Between a robot's forearm and the reducer that turns its wrist there is a gap of 90 mm. Please design the piece that fills it and carries the whole hand.

Zero is the forearm's front face.
- Forearm: pilot bore 200 mm, 10 deep; 24 M10 threads on a 268 circle; an 8 mm dowel at radius 112, standing 9 mm proud.
- Reducer: its flange, 290 across with 24 holes on 268, sits at 90. Its body, 245.8 across, reaches back to 12.
- Three nested shafts, 61 across, pass through the middle. The reducer's input sleeve, 76 across, reaches back over them to -6.
- A gauge holder is screwed on the outside at 30° from the dowel, anticlockwise as seen from the reducer, with two M6 screws at 52 and 77.
- Bending up to 7 kN m; torque 6.2 kN m, and twice that in an emergency stop.

Coolant mist. 1,500 a year.

The piece is a pot with a large hole in its floor. Turned from solid bar it would start at about 50 kg and end at 12, so I cast it as a ring in ductile iron and turn it all over; the faces must be parallel, or the wrist's axis tilts.

Outside it is 290, like the reducer's flange, and the bore of 246 takes the reducer's body. That leaves a wall of 22 with the screw circle in its middle: 5.5 mm of iron on each side of the 11 mm holes. One set of long M10 screws passes through flange and ring into the forearm. Bending pulls each with 4 × 7 / (24 × 0.268) = 4.4 kN, far below its preload.

The floor is 10 thick, 2 short of the reducer's body. It carries a spigot of 199.8, 8 long, for the pilot bore, and the dowel's hole. Its opening of 180 passes the shafts and the sleeve. Two M6 holes for the gauge holder lie midway between screw holes.

The model, in CadQuery:

```python
"""Wrist root."""

import math
import cadquery as cq

FOREARM_L = 1025
LEAD_IN = 0.8
SPIGOT_PLAY = 0.2
PITCH = {3: 0.5, 4: 0.7, 5: 0.8, 6: 1, 8: 1.25, 10: 1.5, 12: 1.75, 14: 1.5, 16: 2, 20: 2.5, 24: 3, 27: 2, 33: 2}  # M14, M27 and M33 are fine threads
CLEAR = {3: 3.2, 4: 4.5, 5: 5.5, 6: 6.6, 8: 9, 10: 11, 12: 13.5, 16: 17.5, 20: 22, 24: 26}
HOLDER_SCREWS = [(0, -75), (0, -100)]
A4_FLANGE, A4_BODY, A4_CASE_PCD, A4_CASE_SCREWS = 290, 246, 268, 24
FOREARM_FRONT = 500
ROOT_L, ROOT_PILOT = 90, 200
FORK_REAR = -385


def polar(r, angle):
    return r * math.cos(math.radians(angle)), r * math.sin(math.radians(angle))


def radial(r, angle, z):
    """The face that looks outward from a round body."""
    return cq.Plane((*polar(r, angle), z), (*polar(1, angle + 90), 0), (*polar(1, angle), 0))


def tapped(face, at, d, length):
    """The cutter for blind tapped holes: the thread and its deeper core hole."""
    holes = cq.Workplane(face).pushPoints(at)
    thread = holes.circle(d / 2).extrude(-length, combine=False)
    core = holes.circle((d - PITCH[d]) / 2).extrude(-(length + 3 * PITCH[d]), combine=False)
    return thread.union(core)


ROOT_DOWEL = [(112, 0)]
A4_GAUGE_ANGLE, A4_GAUGE_X = 30, FORK_REAR + 12
A4_GAUGE_FACE = radial(A4_FLANGE / 2, A4_GAUGE_ANGLE, FOREARM_L + A4_GAUGE_X - FOREARM_FRONT)

r, pilot = A4_FLANGE / 2, (ROOT_PILOT - SPIGOT_PLAY) / 2
root = (
    cq.Workplane("XZ")
    .polyline([(90, -8), (pilot, -8), (pilot, 0), (r, 0), (r, ROOT_L), (A4_BODY / 2, ROOT_L), (A4_BODY / 2, 10), (90, 10)])
    .close()
    .revolve(360, (0, 0, 0), (0, 1, 0))
)
root = root.faces("<Z or >Z").edges().chamfer(LEAD_IN)
root = (
    root.edges("%CIRCLE")
    .filter(lambda e: e.radius() > r - 0.1 and abs(e.Center().z) < 0.1)
    .chamfer(LEAD_IN)
)

case_holes = (
    cq.Workplane("XY")
    .polarArray(A4_CASE_PCD / 2, 180 / A4_CASE_SCREWS, 360, A4_CASE_SCREWS)
    .circle(CLEAR[10] / 2)
    .extrude(ROOT_L)
)
dowel_hole = cq.Workplane("XY").pushPoints(ROOT_DOWEL).circle(8 / 2).extrude(10)

root = root.cut(case_holes).cut(dowel_hole).cut(tapped(A4_GAUGE_FACE, HOLDER_SCREWS, 6, 12))

result = root
```
